Behind the stator of an 85 mm servo motor, one part holds the rear bearing and carries the encoder and its housing. Datum: the stator's rear face, z = 0, rearwards; angles run from the x axis.

- Stator: centring bore 80 H7, 2 deep; four M4 screws at (±37.5, ±22.5) reach in 7 mm; two 4 mm pins at (22.5, 37.5) and (-22.5, -37.5) stand out 5 mm and set the angle.
- Bearing 12 x 32 x 10 from z = 5, free to slide, 305 N radial. Behind it, 1.6 mm for a 50 N wave washer and a 0.5 mm shim.
- Windings and board reach z = 9, between 44 and 76 mm diameter. Two sockets pass through: 5.8 x 15.4 at radius 32.6, 45°; 4.6 x 7.4 at radius 33, 15°. Each has a 0.6 mm catch inwards.
- Encoder arm: M3 at radius 30.5, 150° and 330°, z = 19. Earth lug: M3 at 120°.
- Housing: face at z = 17.5, bore 76 H8, M3 at (±22.5, ±37.5), splash-tight.
- 5,000 yearly.

Posts, windows, hub and two spigots on one wall call for a casting: A380, die-cast, then milled and bored from both ends.

The bearing seat is H6, so the outer ring slides under its washer. It ends at z = 17.1 in a lip with a 24 mm hole, which backs the shim. The wall is 2.5 mm thick, from z = 14 to 16.5, clear of the board. Five ribs stiffen it; the sixth place, at 30°, is left to the socket windows, which have 0.5 mm of play all round.

The three posts and the rear spigot end in one plane at z = 19 and are milled together, so the encoder arm lies flat. A face groove 1.15 mm deep squeezes a 1.5 mm O-ring against the housing.

The pin holes are 4.2 mm: the spigot centres the shield, and the pins only have to set its angle. The M4 threads are tapped right through their lobes.

The part in CadQuery (millimetres):

```python
"""Rear shield."""

import math
import cadquery as cq

SIDE = 85
HALF = SIDE / 2
CHANNEL_MOUTH = 27
CHANNEL_LEAN = 12
CHANNEL_R = 5
LOBE_R = 4
LOBE_OUT, LOBE_ASIDE = 37.5, 22.5
SCREW_PLACES = [(a * LOBE_OUT, b * LOBE_ASIDE) for a, b in ((1, 1), (-1, 1), (-1, -1), (1, -1))]
HOUSING_SCREW_PLACES = [(y, x) for x, y in SCREW_PLACES]
PIN_PLACES = HOUSING_SCREW_PLACES[::2]
PIN_CLEAR, PIN_HOLE_DEPTH = 4.2, 6  # the pins clock the rear shield, and with it the encoder, to the winding
SHEET = 0.5
END_RING_T = 2  # a ring closes each end of the stack, under its paint
STATOR_SHEETS = 62
IRON_L = STATOR_SHEETS * SHEET
FRONT_L = 22.5
STACK_L = IRON_L + 2 * END_RING_T
REAR_L = 17.5
STACK_X = FRONT_L
REAR_X = STACK_X + STACK_L
STACK_REGISTER_D = 80
STACK_SPIGOT_D, STACK_SPIGOT_H = STACK_REGISTER_D - 0.03, 1.7
DRAFT, CORE_DRAFT = 1, 2.5
STOCK = 0.5
WALL = 2.5
RIB, RIB_BLEND = 2, 0.6
CAST_R = 1
LEAD_IN, EDGE = 0.5, 0.3
CORED_D, CORED_DEPTH = 3, 8
REAR_LOBE_CORE_DEPTH = 11.5
WINDING_ROOM_D = 77.5
REAR_BEARING, REAR_BEARING_X = (12, 18.4, 32, 10), 62.5
REAR_BEARING_END = REAR_BEARING_X + REAR_BEARING[3]
REAR_SEAT_D = REAR_BEARING[2] + 0.01
WAVE_H = 1.6
SHIM = (22, 32, 0.5)  # DIN 988: bore, outside, thickness; it sets the wave washer's room and keeps it off the aluminium
REAR_FLOOR, REAR_RIB_TOP, REAR_RIBS = 14, 12, range(90, 360, 60)
REAR_HUB_D, REAR_HUB_START, REAR_LIP_D = 38, 3.5, 24
REAR_SEAT_END = REAR_BEARING_END + WAVE_H + SHIM[2] - REAR_X
REGISTER_D = 76
SPIGOT_D, SPIGOT_H, SPIGOT_BORE = REGISTER_D - 0.06, 1.5, 71  # H8/f8
POST_TOP = REAR_L + SPIGOT_H
POST_D, POST_R, POST_FOOT = 8, 30.5, REAR_RIB_TOP
ARM_ANGLES, EARTH_ANGLE = (150, 330), 120
WINDOW_PLAY = 0.5
O_RING_BORE, O_RING_CORD = 77, 1.5
O_GROOVE_D, O_GROOVE_W, O_GROOVE_DEPTH = O_RING_BORE + O_RING_CORD, 2, 1.15
WINDING_SOCKET, WINDING_R, WINDING_ANGLE = (5.8, 15.4, 16), 32.6, 45
SENSOR_SOCKET, SENSOR_R, SENSOR_ANGLE = (4.6, 7.4, 16), 33, 15
CATCH_H = 0.6


def polar(radius, angle):
    return radius * math.cos(math.radians(angle)), radius * math.sin(math.radians(angle))


def turned(point, angle):
    (x, y), (c, s) = point, polar(1, angle)
    return x * c - y * s, x * s + y * c


def slope(angle):
    return math.tan(math.radians(angle))


def rounded(corners):
    """A sketch through corners (x, y) or (x, y, radius)."""
    points = [c[:2] for c in corners]
    sketch = cq.Sketch().polygon([*points, points[0]])
    for corner in corners:
        if len(corner) > 2:
            x, y, radius = corner
            sketch = sketch.reset().vertices(cq.selectors.NearestToPointSelector((x, y, 0))).fillet(radius)
    return sketch.reset()


def revolved(corners):
    """The half section through corners (radius, z), revolved about z."""
    return cq.Workplane("XZ").placeSketch(rounded(corners)).revolve(360, (0, 0, 0), (0, 1, 0))


def annular_room(inner, outer, mouth, floor, draft):
    """A cored ring groove: inner to outer at its mouth, narrowing to a rounded floor."""
    lean = abs(floor - mouth) * slope(draft)
    return revolved([(inner, mouth), (inner + lean, floor, CAST_R), (outer - lean, floor, CAST_R), (outer, mouth)])


def ribbed_room(inner, outer, mouth, floor, rib_top, angles, draft=CORE_DRAFT):
    """What a core leaves hollow: a ring groove with radial ribs on its floor, blended all round."""
    root = floor + 1
    lean = (root - rib_top) * slope(CORE_DRAFT)
    section = rounded([
        (-RIB / 2 - lean, root), (RIB / 2 + lean, root),
        (RIB / 2, rib_top, RIB_BLEND), (-RIB / 2, rib_top, RIB_BLEND)])
    rib = cq.Workplane("YZ", origin=(inner - 1, 0, 0)).placeSketch(section).extrude(outer - inner + 2)
    ribs = cq.Workplane()
    for angle in angles:
        ribs = ribs.add(rib.rotate((0, 0, 0), (0, 0, 1), angle))
    room = annular_room(inner, outer, mouth, floor, draft)

    # blend only the edges where the ribs meet the groove
    own_edges = cq.Compound.makeCompound(room.edges().vals() + ribs.edges().vals())

    def is_joint(edge):
        return own_edges.distance(cq.Vertex.makeVertex(*edge.positionAt(0.5).toTuple())) > 1e-3

    return room.cut(ribs).edges().filter(is_joint).fillet(RIB_BLEND)


def body_corners():
    root = (CHANNEL_MOUTH + HALF * slope(CHANNEL_LEAN)) / (1 + slope(CHANNEL_LEAN))
    channel = [((HALF, CHANNEL_MOUTH), LOBE_R), ((root, root), CHANNEL_R), ((CHANNEL_MOUTH, HALF), LOBE_R)]
    return [(*turned(point, quarter), radius) for quarter in range(0, 360, 90) for point, radius in channel]


def o_ring_groove(face):
    inner, outer = (O_GROOVE_D - O_GROOVE_W) / 2, (O_GROOVE_D + O_GROOVE_W) / 2
    return revolved([
        (inner, face - O_GROOVE_DEPTH), (outer, face - O_GROOVE_DEPTH),
        (outer, face + O_GROOVE_DEPTH), (inner, face + O_GROOVE_DEPTH)])


def blind_hole(d, depth, mouth):
    """The half section of a drilled hole with its point, up from z = 0, countersunk at 90 degrees."""
    return [(mouth / 2, 0), (d / 2, (mouth - d) / 2), (d / 2, depth), (0, depth + d / 2 / slope(70)), (0, 0)]


def holes(corners, places):
    hole = revolved(corners).val()
    return cq.Workplane().pushPoints(places).eachpoint(lambda place: hole.moved(place), True)


def core_pins(places, face, way, d=CORED_D, depth=CORED_DEPTH):
    """Short tapered leads, cast where a hole is drilled afterwards."""
    tip = d / 2 - depth * slope(CORE_DRAFT)
    return holes([(0, face), (d / 2, face), (tip, face + way * depth), (0, face + way * depth)], places)


def spigot_cut(face, way, d=SPIGOT_D, height=SPIGOT_H):
    """What is milled away round a spigot, which stands on the joint face at z."""
    r, tip = d / 2, face + way * height
    return revolved([(r, face), (SIDE, face), (SIDE, tip + way), (0, tip + way), (0, tip), (r - EDGE, tip), (r, tip - way * EDGE)])


def post_places():
    return [polar(POST_R, angle) for angle in (*ARM_ANGLES, EARTH_ANGLE)]


def rear_shield_casting():
    """As cast, parted at its front face."""
    mouth, top, back, seat_r = -STACK_SPIGOT_H - STOCK, POST_TOP + STOCK, REAR_L + STOCK, REAR_BEARING[2] / 2 - STOCK
    casting = (
        cq.Workplane(origin=(0, 0, -STOCK))
        .placeSketch(rounded(body_corners()))
        .extrude(back + STOCK, taper=DRAFT)
        .union(cq.Workplane(obj=cq.Solid.makeCone(
            STACK_SPIGOT_D / 2 + STOCK - 0.1, STACK_SPIGOT_D / 2 + STOCK, STACK_SPIGOT_H, cq.Vector(0, 0, mouth))))
        .union(cq.Workplane(obj=cq.Solid.makeCone(
            SPIGOT_D / 2 + STOCK, SPIGOT_D / 2 + STOCK - 0.1, SPIGOT_H, cq.Vector(0, 0, back))))
    )
    # the room for the coil ends, the ribbed bearing hub, and the recess behind the wall
    casting = (
        casting
        .cut(ribbed_room(REAR_HUB_D / 2, WINDING_ROOM_D / 2, mouth, REAR_FLOOR, REAR_RIB_TOP, REAR_RIBS))
        .cut(annular_room(REAR_HUB_D / 2, SPIGOT_BORE / 2, top, REAR_FLOOR + WALL, 4))
        .cut(revolved([
            (0, mouth), (REAR_HUB_D / 2 + 1, mouth), (REAR_HUB_D / 2 + 1, REAR_HUB_START),
            (seat_r + 0.25, REAR_HUB_START), (seat_r - 0.15, REAR_SEAT_END - STOCK, 0.6),
            (REAR_LIP_D / 2, REAR_SEAT_END - STOCK), (REAR_LIP_D / 2 + 0.3, POST_TOP - STOCK),
            (REAR_HUB_D / 2 + 1, POST_TOP - STOCK), (REAR_HUB_D / 2 + 1, top), (0, top)]))
    )
    # posts for the encoder's torque arm and the earth lug, and the windows of the two sockets
    r = POST_D / 2
    casting = casting.union(holes([
        (0, POST_FOOT), (r - 0.8, POST_FOOT), (r - 0.5, REAR_FLOOR, RIB_BLEND), (r + 0.7, REAR_FLOOR),
        (r + 0.7, REAR_FLOOR + WALL), (r, REAR_FLOOR + WALL, RIB_BLEND), (r - 0.3, top), (0, top)], post_places()))
    for (thick, width, _), radius, angle in ((WINDING_SOCKET, WINDING_R, WINDING_ANGLE), (SENSOR_SOCKET, SENSOR_R, SENSOR_ANGLE)):
        window = (
            cq.Sketch()
            .rect(thick + CATCH_H + 2 * WINDOW_PLAY, width + 2 * WINDOW_PLAY)
            .vertices()
            .fillet(CAST_R)
            .reset()
        )
        casting = casting.cut(
            cq.Workplane(origin=(radius - CATCH_H / 2, 0, REAR_FLOOR))
            .placeSketch(window)
            .extrude(top - REAR_FLOOR, taper=-CORE_DRAFT)
            .rotate((0, 0, 0), (0, 0, 1), angle)
        )
    return (
        casting
        .cut(core_pins(HOUSING_SCREW_PLACES, -STOCK, 1, PIN_CLEAR - 0.4, REAR_LOBE_CORE_DEPTH))
        .cut(core_pins(SCREW_PLACES, -STOCK, 1))
        .cut(core_pins(SCREW_PLACES, back, -1))
    )


seat_r = REAR_SEAT_D / 2
shield = (
    rear_shield_casting()
    .cut(spigot_cut(0, -1, STACK_SPIGOT_D, STACK_SPIGOT_H))
    .cut(spigot_cut(REAR_L, 1))
    .cut(o_ring_groove(REAR_L))
    .cut(revolved([
        (0, REAR_HUB_START), (seat_r + LEAD_IN, REAR_HUB_START), (seat_r, REAR_HUB_START + LEAD_IN),
        (seat_r, REAR_SEAT_END), (0, REAR_SEAT_END)]))
)
# M4 for the tie screws; M3 for the housing's screws, the torque arm and the earth lug
shield = (
    shield
    .cut(cq.Workplane().pushPoints(SCREW_PLACES).circle(4 / 2).extrude(REAR_L))
    .cut(cq.Workplane().pushPoints([*post_places(), *HOUSING_SCREW_PLACES]).circle(3 / 2).extrude(POST_TOP))
    .cut(holes(blind_hole(PIN_CLEAR, PIN_HOLE_DEPTH, PIN_CLEAR + 2 * EDGE), PIN_PLACES))
)

result = shield
```
